Close the gap between a ceramic tube and the high-voltage pin that comes out of it, leak-tight. Air is inside, vacuum outside. Measure from the tube's end face, positive into vacuum.

- Tube, alumina: metallised end 4.95 mm across for 2.4 mm, then a 6.2 mm shoulder; bore 2.9 mm.
- Pin, stainless, 2.4 mm: full diameter from 1.8 upwards, tip at 10.8. At least 6 mm must stay free for a contact.
- Shield round it: 10.8 mm bore, up to 2.2. Keep 2.3 mm of vacuum at 5 kV.

The pin grows about 9.5 ppm/K more than the ceramic, and bakes reach 450 °C. The pin brings 27 N along its axis. We use 1,000 yearly.

Two neighbours that expand differently meet here, so the part needs a firm end and a yielding one. I turn it from Kovar, which matches the alumina, and nickel-plate it for brazing.

The cup has a 5.0 mm bore and a 0.4 mm wall, and shrinks onto the tube. Its rim stops 0.4 mm above the ceramic shoulder, leaving room for the filler. At 5.8 mm outside it keeps 2.5 mm from the shield, and its outer edge is rounded to 0.4 mm to lower the field.

A narrow hub rises from the cup, clear of the pin by 0.25 mm. Only its last 1.4 mm, bored 2.47 mm, is brazed to the pin. The tip's wall is 0.3 mm, so it can be drawn in as the pin shrinks, while the free hub keeps that movement away from the ceramic. The braze carries 27 N over about 10.6 mm², under 3 MPa. The hub ends at 3.8, which leaves 7 mm of pin.

The model, in OpenSCAD:

```openscad
// Pin cap. Heights are from the cup's rim, 2 mm below the tube's end face, positive into vacuum.

$fn = 96;

PIN_PLAY = 0.07;  // Kovar round stainless: closes by 0.015 in the furnace
WALL = 0.4;  // Kovar, thin enough to follow the ceramic; always outside it, so that it shrinks on
PIN_D = 2.4;

CAP_BORE = 5;
CAP_DEPTH = 2;
CAP_TOP = 2.8;
CAP_L = 5.8;

HUB_D = 3.6;
HUB_TO = 4.45;
HUB_BORE = 2.9;  // stands clear of the pin
HUB_DEPTH = 4.3;

TIP_D = 3.1;
TIP_FROM = 4.7;
CAP_HOLE_FROM = 4.4;

CAP_D = CAP_BORE + 2 * WALL;
CAP_HOLE = PIN_D + PIN_PLAY;

// A quarter round of radius r about (diameter, z), as (diameter, z) corners.
function quarter(d, z, r, from, to) =
    let (steps = $fn / 4)
    [for (i = [0 : steps])
        let (a = from + (to - from) * i / steps)
        [d + 2 * r * cos(a), z + r * sin(a)]];

// The section to revolve: two rows of (diameter, z) corners, each from the air end up.
module half_section(outside, inside) {
    corners = concat(outside, [for (i = [len(inside) - 1 : -1 : 0]) inside[i]]);
    polygon([for (c = corners) [c[0] / 2, c[1]]]);
}

outside = concat(
    [[CAP_D, 0]],
    quarter(CAP_D - 2 * WALL, CAP_TOP - WALL, WALL, 0, 90),  // live edges are round
    quarter(HUB_D + 2 * WALL, CAP_TOP + WALL, WALL, 270, 180),
    [[HUB_D, HUB_TO], [TIP_D, TIP_FROM], [TIP_D, CAP_L]]
);
inside = [
    [CAP_BORE, 0], [CAP_BORE, CAP_DEPTH], [HUB_BORE, CAP_DEPTH], [HUB_BORE, HUB_DEPTH],
    [CAP_HOLE, CAP_HOLE_FROM], [CAP_HOLE, CAP_L]
];

rotate_extrude() half_section(outside, inside);
```
